The last axis of a robot wrist is driven by a short shaft, with a mitre gear on one end and a reducer's wave generator on the other. The part to design supports that shaft and joins the reducer to the head.

Datum: the apex of the mitre gears; distances run along the shaft.
- Gear's back face at 19 mm.
- Head: end face at 36 mm, with a 28 mm bore. M3 threads on a 56 mm circle at eight of ten equal places; the two at the head's sides have none.
- Reducer: 62 mm diameter, mounting face at 41 mm, ten M3 holes on 56 mm, and a 44 mm bore to centre on. Its wave generator starts at 43.5 mm.
- Two ball bearings, 12 × 21 × 5 mm, tight on the shaft, to stand as far apart as the room allows.
- Peak shaft torque about 0.6 Nm.
- The rim is exposed to coating powder.
- Keep it light, as it rides at the arm's end. 200 a year.

Gear mesh and wave generator both depend on this shaft running true, so both bearings and the reducer's pilot belong in one turned piece. 6061 aluminium keeps the wrist light and is strong enough for these loads.

A 28 mm barrel enters the head and a 62 mm flange, 5 mm thick, lies between head and reducer. A 2 mm spigot centres the reducer in its 44 mm bore.

The first bearing stands right behind the gear, from 19 to 24 mm. The second lies at 37 to 42 mm, partly inside the spigot and clear of the wave generator. Their middles are 18 mm apart. Each seat opens to its own end and stops at a shoulder with an 18.5 mm bore. The seats have 0.02 mm of play, because the inner rings are already tight.

Eight clearance holes let the reducer's screws through to the head. At the two places without threads, the flange itself is tapped M3. Only the rim is painted.

CAD program (OpenSCAD, mm):

```openscad
// Bearing sleeve.

$fn = 180;

SLIP = 0.04;
PUSH_FIT = 0.02;  // play of the wrist bearings' outer rings, which slide in by hand with a weak retaining compound
CLEAR_3 = 3.4;

CUP_D = 62;
CUP_PCD = 56;
CUP_CAM = 41;
UNIT_HOLES = 10;
BEARING_D = 21;
BEARING_WIDTH = 5;
MITRE_BACK = 19;
NECK_X = 36;
SLEEVE_D = 28;
SLEEVE_T = 5;
SHOULDER_BORE = 18.5;
SLEEVE_SCREWS = [0, 5];  // the two beside the head's sides end in the sleeve's flange
A6_SCREWS = [1, 2, 3, 4, 6, 7, 8, 9];
A6_X = NECK_X + SLEEVE_T;

d = SLEEVE_D - SLIP;
pilot = CUP_CAM + 3 - SLIP;
seat = BEARING_D + PUSH_FIT;
inner = MITRE_BACK;
outer = A6_X + 1 - BEARING_WIDTH;
eps = 0.01;

// Points of a counterclockwise profile of corners (diameter, level), with its outer corners chamfered.
function broken(profile, edge = 0.5) =
    let (points = [for (p = profile) [p[0] / 2, p[1]]], n = len(points))
    [for (i = [0 : n - 1])
        let (
            corner = points[i],
            a = points[(i + n - 1) % n] - corner,
            b = points[(i + 1) % n] - corner,
            size = min(edge, norm(a) / 3, norm(b) / 3)
        )
        each cross(a, b) < 0
            ? [corner + a / norm(a) * size, corner + b / norm(b) * size]
            : [corner]
    ];

// Plain holes through the flange, at these places of the unit's bolt circle.
module drilled(places, d) {
    for (k = places)
        rotate(360 * k / UNIT_HOLES)
            translate([CUP_PCD / 2, 0, NECK_X - eps])
                cylinder(d = d, h = SLEEVE_T + 2 * eps, $fn = 96);
}

module sleeve() {
    // the axis of revolution lies along +X
    rotate([90, 0, 90])
        difference() {
            rotate_extrude()
                polygon(broken([
                    [seat, inner - 1], [d, inner - 1],
                    [d, NECK_X], [CUP_D, NECK_X],
                    [CUP_D, A6_X], [pilot, A6_X],
                    [pilot, A6_X + 2], [seat, A6_X + 2],
                    [seat, outer], [SHOULDER_BORE, outer],
                    [SHOULDER_BORE, inner + BEARING_WIDTH], [seat, inner + BEARING_WIDTH]
                ]));
            drilled(A6_SCREWS, CLEAR_3);
            drilled(SLEEVE_SCREWS, 3);
        }
}

sleeve();
```
